The face half of a robot's head carries nearly everything in it. Origin: middle of the seam; the face looks along -x, z is up.

- Rear half: seam 140 wide, 51.5 up, 52.5 down, with a 2.2 long tongue.
- Eye frame, from behind: rims 44.1 and 34.1 across at y = -35.5 and +35.5, z = 1.5, a hood of 18.2 and a bar 4.2 high between; ears at x = -49, screws 26.5 and 21.5 above and below the eyes.
- Camera holder: x = -52.5, screws at z = 22 and -14.5.
- Controller: x = -38, screws at y = ±22, z = 25 and -23.
- Neck casting: ears at x = -38, y = ±20, z = -35; it passes the underside, 48.4 wide, back from x = -12.
- Crown screw: x = -34, z = 33.
- Microphone cover in the crown: 20 deep, 79 wide at z = 41, ends leaning out 35°; its board pushes up at y = ±46.5, z = 41. Its gate, 3 wide and 0.8 high, is on the front edge at y = 0, from z = 49.3 up.

The face, 64 deep, must be unmarked. Keep it light. 10,000 a year.

All the screws come from behind, so every boss can point aft and the mould needs no slides: the cavity leaves forward and the core forms the inside. White ABS gives the face its finish, and a wall of 1.9 keeps the weight down.

Thick bosses would show as sink marks on the face. They are 5 across for 2.5 mm screws and 4 for the 2 mm ones. Pilots 13 to 19 deep in the larger would stop 4 to 7 short of the face's wall, and pilots of 5.5 to 7 in the smaller 2 to 3, so each boss would meet it as a solid plug, up to 5.5 across on a wall of 1.9, and sink it. So every pilot runs on to two thirds of the wall, 1.3 to 1.5 from the outside, and a groove about 1 wide round each boss's root thins the wall to the same. That leaves no lump to sink: a ring 2 thick on 1.3 of wall is 2.1 through at the root, a tenth over the wall beside it.

The longest pilot is 26 deep and only 2 across. The core pins are therefore separate hardened ones, keyed because their ends follow the face; what they bend in filling is mostly at the far end, beyond the screws. Each boss ends at the height its neighbour asks.

The openings for the eye frame leave 0.3 round the rims. Along the seam half the wall is cut back as far as the tongue reaches, and the edge stops 0.3 short, as a shadow line. The keystone opening in the crown widens upward and toward the seam, so that core and cavity shut on a slope. The neck notch leans 3.4° for the same reason. Two ribs beside the keystone stop the microphone board from rising.

The model, in CadQuery:

```python
"""Front shell."""

import math
import cadquery as cq

LEAST_DRAFT = 0.6
SHUT_OFF = 4
GATE_ROOM = 0.7  # for a gate's vestige
REVEAL, LIP = 0.3, 2.2  # the seams: shadow gap, and height of the tongue
BOSS = 5
PILOT = 2
SMALL_BOSS = 4
SMALL_PILOT = 1.6
RIB = 1.3
HEAD_SEAM = (0, 70, 51.5, 52.5)  # control rows: x, half width, height above, height below
FACE_ROWS = [HEAD_SEAM, (-30, 69.5, 51, 52), (-51, 68, 50.5, 50.5), (-58, 67, 49, 38), (-64, 22, 45, 42), (-64, 5, 5, 5)]
HEAD_WALL = 1.9  # thin, to spare the neck
ROOT_WALL, GROOVE = 1.3, 1.3  # against sink marks: the wall left at a boss's root, and the width of the groove round it, before draft
FULL_ABOVE, FULL_BELOW = 2.9, 2.6  # exponents of the cross-section
PLATE_Z = -43
PLATE_SCREW_Z = -35
FRONT_EAR_Y = 20
FRONT_NOTCH = [(1, 25.6), (-12.3, 24.8)]  # the sides lean over 3 degrees, for the shut-off
TOP_SCREW_X = -34
TOP_SCREW_Z = 33
EYE_Y = 35.5
EYE_Z = 1.5
BIG_EYE, SMALL_EYE = 40, 30  # domes
EYES = [(-1, BIG_EYE), (1, SMALL_EYE)]
RIM_W = 2
FRAME_BACK = -47
FRAME_EAR_T = 2
EYE_EAR_OUT = 6.5
BRIDGE_H = 4
BRIDGE_D = 18
HOLDER_X = -52.5
HOLDER_SCREWS = [(0, 22), (0, -14.5)]
CONTROLLER_X = -38
CONTROLLER_Z = 1
CONTROLLER_HOLES = (44, 48)
MIC_Z = 41
COVER_L, COVER_HALF, COVER_KEY, MIC_RIB_Y = 20, 39.5, 35, 46.5  # half width at the board's height, slope of its ends
COVER_GATE, COVER_GATE_Z = (3, 0.8), 49.3  # the gate lies low on its front edge: width and depth, and its underside


def slope(angle):
    return math.tan(math.radians(angle))


def pin(spot, d, tip, root, draft=LEAST_DRAFT):
    """A boss or a cored hole along x at (y, z): d across at its tip, growing with the draft toward its root."""
    length = abs(root - tip)
    return cq.Solid.makeCone(d / 2, d / 2 + length * slope(draft), length, cq.Vector(tip, *spot), cq.Vector(root - tip, 0, 0))


def pilot(spot, d, mouth, floor):
    """The cored hole for a thread-forming screw: d across at its mouth."""
    return pin(spot, d, mouth, floor, -LEAST_DRAFT)


def pad(spot, length, width, tip, root, draft=LEAST_DRAFT):
    """A rib or a window along x, drafted like a pin."""
    grow = 2 * abs(root - tip) * slope(draft)
    return (
        cq.Workplane("YZ", origin=(tip, *spot))
        .rect(length, width)
        .workplane(offset=root - tip)
        .rect(length + grow, width + grow)
        .loft(ruled=True)
    )


def grid(x, y):
    return [(i * x / 2, j * y / 2) for i in (-1, 1) for j in (-1, 1)]


def blend(rows, t):
    """The row at t on the smooth curve that the control rows span."""
    n = len(rows) - 1
    return [sum(math.comb(n, k) * t**k * (1 - t) ** (n - k) * row[i] for k, row in enumerate(rows)) for i in range(len(rows[0]))]


def head_section(x, half, above, below):
    points = []
    for k in range(32):
        across, up = math.sin(k * math.pi / 16), -math.cos(k * math.pi / 16)
        full = FULL_ABOVE if up > 0 else FULL_BELOW
        reach = (abs(across) ** full + abs(up) ** full) ** (-1 / full)
        points.append(cq.Vector(x, half * across * reach, (above if up > 0 else below) * up * reach))
    return cq.Wire.assembleEdges([cq.Edge.makeSpline(points, periodic=True, parameters=list(range(33)))])


def head_skin(inset=0):
    """The front half of the head, or what lies so far inside it."""
    shrink = [1 - inset / abs(size) for size in (FACE_ROWS[-1][0], *HEAD_SEAM[1:])]
    rows = [[size * by for size, by in zip(row, shrink)] for row in FACE_ROWS]
    return cq.Solid.makeLoft([head_section(*blend(rows, k / 14)) for k in range(15)])


def seam_plug(x0, inset0, x1, inset1):
    """A short slice with the seam's outline, for tongue and rebate."""
    return cq.Solid.makeLoft([head_section(x, *[size - inset for size in HEAD_SEAM[1:]]) for x, inset in ((x0, inset0), (x1, inset1))], True)


def plain_face():
    beyond_seam = cq.Workplane("YZ", origin=(-REVEAL, 0, 0)).rect(200, 200).extrude(10)
    return (
        cq.Workplane(obj=head_skin())
        .cut(head_skin(HEAD_WALL))
        .cut(beyond_seam)
        .cut(seam_plug(-LIP, HEAD_WALL / 2 + 0.04, 1, HEAD_WALL / 2 - 0.02))
    )


def cover_key():
    """The microphone cover's place in the crown: a keystone that widens upward and toward the seam."""
    def end(x, half):
        wide = half + 20 * slope(COVER_KEY)
        points = [(x, -half, MIC_Z), (x, half, MIC_Z), (x, wide, MIC_Z + 20), (x, -wide, MIC_Z + 20)]
        return cq.Wire.makePolygon([cq.Vector(*p) for p in points], close=True)
    return cq.Solid.makeLoft([end(-COVER_L, COVER_HALF), end(2, COVER_HALF + (COVER_L + 2) * slope(SHUT_OFF))], True)


def neck_notch():
    outline = [*FRONT_NOTCH, *[(x, -y) for x, y in reversed(FRONT_NOTCH)]]
    return cq.Workplane("XY", origin=(0, 0, PLATE_Z - 1)).polyline(outline).close().extrude(-14)


def eye_screws(side, dome):
    return [(side * EYE_Y, EYE_Z + s * (dome / 2 + EYE_EAR_OUT)) for s in (1, -1)]


CONTROLLER_SCREWS = [(y, CONTROLLER_Z + z) for y, z in grid(*CONTROLLER_HOLES)]
FRONT_EAR_SCREWS = [(s * FRONT_EAR_Y, PLATE_SCREW_Z) for s in (1, -1)]

nose = FACE_ROWS[-1][0]
bosses = [(CONTROLLER_SCREWS, BOSS, PILOT, CONTROLLER_X), (FRONT_EAR_SCREWS, BOSS, PILOT, CONTROLLER_X), ([(0, TOP_SCREW_Z)], BOSS, PILOT, TOP_SCREW_X),
          ([p for eye in EYES for p in eye_screws(*eye)], SMALL_BOSS, SMALL_PILOT, FRAME_BACK - FRAME_EAR_T), (HOLDER_SCREWS, SMALL_BOSS, SMALL_PILOT, HOLDER_X)]


def boss_cores(sizes):
    """Cores that run forward from the bosses' tips, so far across there, and leave the root wall of the face."""
    cores = [pilot(spot, d, end, nose) for (spots, _, _, end), d in zip(bosses, sizes) for spot in spots]
    return cq.Workplane().add(cores).combine().intersect(head_skin(ROOT_WALL))


fittings = cq.Workplane().add([pin(spot, d, end, nose) for spots, d, _, end in bosses for spot in spots]).combine()
for s in (1, -1):  # the microphone board bears up against these
    fittings = fittings.union(pad((s * MIC_RIB_Y, MIC_Z + 5.15), RIB, 10, -LIP - 0.5, nose))
fittings = fittings.intersect(head_skin(HEAD_WALL / 2))

# opening for the eye frame
opening = cq.Sketch().circle(BRIDGE_D / 2 + 0.3).rect(2 * EYE_Y, BRIDGE_H + 0.6)
for side, dome in EYES:
    opening = opening.push([(side * EYE_Y, 0)]).circle(dome / 2 + RIM_W + 0.35)
eye_opening = (
    cq.Workplane("YZ", origin=(FRAME_BACK + 1, 0, EYE_Z))
    .placeSketch(opening.clean())
    .extrude(nose - FRAME_BACK - 3)
)

# a pocket under the edge takes the vestige of the cover's gate
gate_pocket = pad((0, COVER_GATE_Z), COVER_GATE[0] + 2, 2 * COVER_GATE[1] + 0.1, -COVER_L - GATE_ROOM, 1 - COVER_L, SHUT_OFF)

shell = (
    plain_face()
    .cut(boss_cores([d + 2 * GROOVE for _, d, _, _ in bosses]))  # the bosses then fill these but for a groove
    .union(fittings)
    .cut(boss_cores([d for _, _, d, _ in bosses]))  # the pilots
    .cut(eye_opening)
    .cut(cover_key())
    .cut(gate_pocket)
    .cut(neck_notch())
)

result = shell
```
